- Closes the underside of a waterproof servo, supports its circuit board and lets the lead out. 50,000 a year.
- Datum: centre of the foot, z up, x towards the lead; mm.
- Case: seats at z 5.5, outline 40.7 x 20.5, with a recess 38.3 x 18.1 and 2.25 deep, corner radius 1.8. A 0.7 seal cord goes between.
- Board: 17.8 wide, 1.0 thick, notched round the two screws at its +x end; underside z 6.6, x from -1.4 to 19, parts hanging 1.5 below it up to x 15.5. It must not slide against the motor, which ends at x -2.1.
- Motor terminals: x -10.6, y ±5, down to z 3.0.
- Four 1.7 screws from below at (±17.35, ±7.25): heads 3.8 across, 1.4 high, seated at z 3.3, 100 N each. O-rings 1.5 x 0.6 seal their shanks.
- Lead's grommet: 5.6 x 2.4 port, rounded ends, centred at z 3.0 in the +x end, low enough for the servo to tilt into a 41.2 x 21 tray.
- Mud, puddles, -20 to 60 °C.

So many seats in one small piece call for moulding, in glass-filled nylon that stays stiff under the screws. A slide forms the lead's port; the rest draws along z, with 0.5° of draft on the outside and in the hollow.

- The cover stops hard on the case. Its groove, 0.55 deep, therefore squeezes the 0.7 cord by 21% at any screw torque.
- A lip 0.9 thick rises 1.1 into the case and carries the board. Two nubs on the lip keep the board off the motor.
- The floor is 1.2 thick, which leaves 1.8 under the motor's terminals.
- Each corner boss sinks its screw head. Above the head a gland 2.6 across and 0.75 deep seals the shank, and the head still bears on 6 mm², 17 MPa at 100 N.
- The two bosses under the board are cut down, as far as x 15.5, to 1.8 below it, so that parts 1.5 high clear them by 0.3.
- Shallow reliefs, 1.0 deep, mark the foot's corners.

The model, in build123d:

```python
"""Bottom cover."""

from build123d import *

LENGTH, WIDTH, CORNER_R = 40.7, 20.5, 0.8
BOTTOM_H = 5.5
DRAFT = 0.5
PLAY = 0.05  # a side between lip and case, and between board and nubs
EDGE, LEAD_IN = 0.1, 0.3
SCREW_INSET = 3.0
SEAT_WALL = 1.2
LIP_R = 0.4
SEAT_L, SEAT_W = LENGTH - 2 * SEAT_WALL, WIDTH - 2 * SEAT_WALL
SCREW_X, SCREW_Y = LENGTH / 2 - SCREW_INSET, WIDTH / 2 - SCREW_INSET
SEAT_R = SEAT_W / 2 - SCREW_Y
SPIGOT_L, SPIGOT_W, SPIGOT_R = SEAT_L - 2 * PLAY, SEAT_W - 2 * PLAY, SEAT_R - PLAY
CORNERS = [(sx * SCREW_X, sy * SCREW_Y) for sx in (1, -1) for sy in (1, -1)]
TAP_CLEAR = 1.9
CASE_HEAD_ROOM = 4.0
GROOVE_W, GROOVE_H = 0.85, 0.55  # the cover seats on the case, so this depth alone sets the seal's squeeze
SCREW_GLAND_D = 2.6
SCREW_GLAND_H = 0.75
RELIEF_L, RELIEF_W, RELIEF_DEPTH = 4.9, 4.6, 1.0
RELIEF_R, FLOOR_T, LIP_T, LIP_H, CORNER_BOSS_D = 2.0, 1.2, 0.9, 1.1, 5.6
Z_HEAD_SEAT = 3.3
NUB_L = 1.2
STEP_X, PARTS_ROOM = 15.5, 1.8  # up to this place the bosses leave so much room under the board
Z_LEAD, PORT_W, PORT_H = 3.0, 5.6, 2.4  # low enough for the servo to tilt into a 41.2 x 21 tray
END_WALL = (LENGTH - SPIGOT_L) / 2 + LIP_T
Z_BOARD, BOARD_T = BOTTOM_H + LIP_H, 1.0
BOARD_X0 = -1.4
UP = (Align.CENTER, Align.CENTER, Align.MIN)


def level(z):
    return Plane.XY.offset(z)


def port(x, grow=0, z=Z_LEAD):
    """The outline of the lead's port, across X."""
    with BuildSketch(Plane.YZ.offset(x)) as outline:
        with Locations((0, z)):
            SlotOverall(PORT_W + 2 * grow, PORT_H + 2 * grow)
    return outline.sketch


with BuildPart() as cover:
    with BuildSketch(level(BOTTOM_H)):
        RectangleRounded(LENGTH, WIDTH, CORNER_R)
    extrude(amount=-BOTTOM_H, taper=DRAFT)
    # Groove for the case seal, and the lip that enters the case
    with BuildSketch(level(BOTTOM_H)):
        RectangleRounded(SPIGOT_L + 2 * GROOVE_W, SPIGOT_W + 2 * GROOVE_W, SPIGOT_R + GROOVE_W)
    extrude(amount=-GROOVE_H, mode=Mode.SUBTRACT)
    with BuildSketch(level(BOTTOM_H - GROOVE_H)):
        RectangleRounded(SPIGOT_L, SPIGOT_W, SPIGOT_R)
    extrude(amount=GROOVE_H + LIP_H)
    chamfer(cover.faces().sort_by(Axis.Z)[-1].edges(), 2 * EDGE)
    # Hollow, with a boss left in each corner
    with BuildSketch(level(Z_BOARD)) as hollow:
        Rectangle(SPIGOT_L - 2 * LIP_T, SPIGOT_W - 2 * LIP_T)
        with Locations(*CORNERS):
            Circle(CORNER_BOSS_D / 2, mode=Mode.SUBTRACT)
        fillet(hollow.vertices(), LIP_R)
    extrude(amount=FLOOR_T - Z_BOARD, taper=DRAFT, mode=Mode.SUBTRACT)
    with Locations(*[(*corner, BOTTOM_H) for corner in CORNERS]):
        Box(CORNER_BOSS_D + 1, CORNER_BOSS_D + 1, LIP_H, align=UP, mode=Mode.SUBTRACT)
    # A step in the two bosses under the board clears its regulator
    with BuildSketch(level(Z_BOARD)):
        with Locations((STEP_X, 0)):
            Rectangle(CORNER_BOSS_D, SPIGOT_W - 2 * LIP_T, align=(Align.MAX, Align.CENTER))
    extrude(amount=-PARTS_ROOM, taper=DRAFT, mode=Mode.SUBTRACT)
    # Two nubs keep the board away from the motor
    with Locations(*[(BOARD_X0 - PLAY - NUB_L / 2, side * (SPIGOT_W - LIP_T) / 2, Z_BOARD - LIP_H / 2) for side in (1, -1)]):
        Box(NUB_L, LIP_T, BOARD_T + LIP_H / 2 - EDGE, align=UP)
    # Corner reliefs and sealed screw holes
    with BuildSketch():
        with GridLocations(LENGTH, WIDTH, 2, 2):
            RectangleRounded(2 * RELIEF_L, 2 * RELIEF_W, RELIEF_R)
    extrude(amount=RELIEF_DEPTH, mode=Mode.SUBTRACT)
    with Locations(*CORNERS):
        Cylinder(CASE_HEAD_ROOM / 2, Z_HEAD_SEAT, align=UP, mode=Mode.SUBTRACT)
        Cylinder(SCREW_GLAND_D / 2, Z_HEAD_SEAT + SCREW_GLAND_H, align=UP, mode=Mode.SUBTRACT)
        Cylinder(TAP_CLEAR / 2, Z_BOARD, align=UP, mode=Mode.SUBTRACT)
    extrude(port(LENGTH / 2), -END_WALL - LEAD_IN, mode=Mode.SUBTRACT)

result = cover.part
```
